Gusts that enter a lantern's chimney must not blow down onto the flame. Two identical parts, facing each other across the outlet, are to turn them aside; design one. Measure down from the underside of the plate it hangs from, and sideways from the centre line.

- Plate: 0.46 mm sheet with a 39 mm round outlet in the middle. For each part it has two slots, 7.4 x 0.66 mm, centred 8 mm off the centre line and 27.5 mm to each side.
- A spring, 46 mm outside, stands on the plate round the outlet. Nothing may touch it.
- The parts hang in a tube of 75 mm bore.
- A 3 mm pin runs along the centre line. As the plate slides, the pin sweeps from 9.5 to 17 mm down.
- Exhaust needs a free passage at least 14 mm wide between the two.
- Load: wind and 2 g jolts on its own weight. Hot, sooty gas.
- 100,000 a year.

A flat blank with one bend is enough. The top edge stands upright for 3 mm and butts against the plate, which fixes the height. Below it a 14 mm leaf slopes outward at 30°. Exhaust rises freely through the 15.5 mm between the pair, while wind coming down beside that passage strikes the leaf and is thrown toward the tube's wall.

The leaf is 66 mm long. Its lower corners reach a radius of 36.3 mm, about 1 mm inside the tube, and the pin passes between the two leaves untouched.

Each slot takes two tabs, 3 mm wide, which are bent over in opposite directions. Clinched that way they grip the plate from both sides, and the part can't rock. The folded tabs stay 2.2 mm outside a centred spring.

The load is next to nothing, so 0.46 mm DC01 steel will do; it also fits the slots with 0.1 mm on each face. Blanked, bent and tinned, it needs no separate fasteners.

The model, in CadQuery:

```python
"""Baffle, drawn with its tabs clinched.

Z points up. HOLDER_TOP is the plate's upper face, so its underside, the brief's datum, lies at Z = HOLDER_TOP - T = 205.54.
The centre line runs along X, at Y = 0.
"""

from math import cos, radians, sin, tan
import cadquery as cq

T = 0.46
HOLDER_TOP = 206
BAFFLE_Y, BAFFLE_LEAN, BAFFLE_L, BAFFLE_H, BAFFLE_KNEE = 8, radians(30), 66, 14, HOLDER_TOP - 3.5
TAB_X, TAB_W, TAB_L, TAB_PITCH = 27.5, 3, 3.5, 4


def strip(outline, radius, width):
    """A bent strip: outline[1] is the outside of the bend, outline[4] the inside."""
    body = (
        cq.Workplane("YZ", origin=(-width / 2, 0, 0))
        .polyline(outline)
        .close()
        .extrude(width)
    )
    for corner, r in ((outline[1], radius + T / 2), (outline[4], radius - T / 2)):
        body = body.edges("|X").edges(cq.selectors.NearestToPointSelector((0, *corner))).fillet(r)
    return body


end_y = BAFFLE_Y + BAFFLE_H * sin(BAFFLE_LEAN)
end_z = BAFFLE_KNEE - BAFFLE_H * cos(BAFFLE_LEAN)
end_dy, end_dz = T / 2 * cos(BAFFLE_LEAN), T / 2 * sin(BAFFLE_LEAN)
knee_dz = T / 2 * tan(BAFFLE_LEAN / 2)

result = strip(
    [
        (end_y - end_dy, end_z - end_dz),
        (BAFFLE_Y - T / 2, BAFFLE_KNEE - knee_dz),
        (BAFFLE_Y - T / 2, HOLDER_TOP - T),
        (BAFFLE_Y + T / 2, HOLDER_TOP - T),
        (BAFFLE_Y + T / 2, BAFFLE_KNEE + knee_dz),
        (end_y + end_dy, end_z + end_dz),
    ],
    1,
    BAFFLE_L,
)

for way in (1, -1):
    tab = strip(
        [
            (BAFFLE_Y - way * T / 2, HOLDER_TOP - T),
            (BAFFLE_Y - way * T / 2, HOLDER_TOP + T),
            (BAFFLE_Y + way * TAB_L, HOLDER_TOP + T),
            (BAFFLE_Y + way * TAB_L, HOLDER_TOP),
            (BAFFLE_Y + way * T / 2, HOLDER_TOP),
            (BAFFLE_Y + way * T / 2, HOLDER_TOP - T),
        ],
        T,
        TAB_W,
    )
    x = TAB_X - way * TAB_PITCH / 2
    result = result.union(tab.translate((x, 0, 0))).union(tab.translate((-x, 0, 0)))
```
